- Carries a cowbell above a drum set. Standard bell clamps fit a 9.5 mm round rod.
- Datum: lower end of the holder's upright bore, which is 9.7 mm across and 57 mm long.
- An M6 wing screw bears on the rod from behind, 20 mm above the datum. The bell must not swing round when struck.
- At least 180 mm must stand free above the bore, and players want to lower the bell by some 70 mm.
- A rubber block lies 127 mm below the datum.
- Side knocks of 50 N at the tip.
- Yearly need: 3,000, to resist sweat and stick marks.

I make it 270 mm long. With its lower end 4 mm inside the bore, 217 mm stands free and 53 mm is guided.

A screw on a round bar would let the bell creep round, so the back has a flat, 0.8 mm deep. It runs 100 mm up from the lower end, which lets the rod go down about 80 mm with the screw still on it. The lowered end stays well above the rubber block.

The flat extends past the holder's mouth, so that is the section to check: 50 N × 217 mm on 75 mm³ gives 144 MPa. S235 bar carries it.

The bar is turned to length, centreless ground for the clamps, milled for the flat and chromed. The top is rounded by 3 mm for hands, and the lower end has a 1 mm chamfer to find the bore.

The model, in FreeCAD:

```python
"""Bell rod. z = 0 is its lower end, 4 mm above the datum at the lower end of the holder's bore; +y is the back."""

import FreeCAD as App
import Part
from FreeCAD import Vector

BELL_D = 9.5
BELL_L = 270
FLAT_DEPTH, FLAT_L = 0.8, 100  # flat on the back of the rod, under the wing screw
BELL_TIP = 3
BELL_EDGE = 1

rod = Part.makeCylinder(BELL_D / 2, BELL_L)
top = [e for e in rod.Edges if e.BoundBox.ZMin > BELL_L / 2]
rod = rod.makeFillet(BELL_TIP, top)
bottom = [e for e in rod.Edges if e.BoundBox.ZMax < BELL_L / 2]
rod = rod.makeChamfer(BELL_EDGE, bottom)

flat = Part.makeBox(BELL_D, BELL_D, FLAT_L, Vector(-BELL_D / 2, BELL_D / 2 - FLAT_DEPTH, 0))

result = rod.cut(flat)
Part.show(result)
```
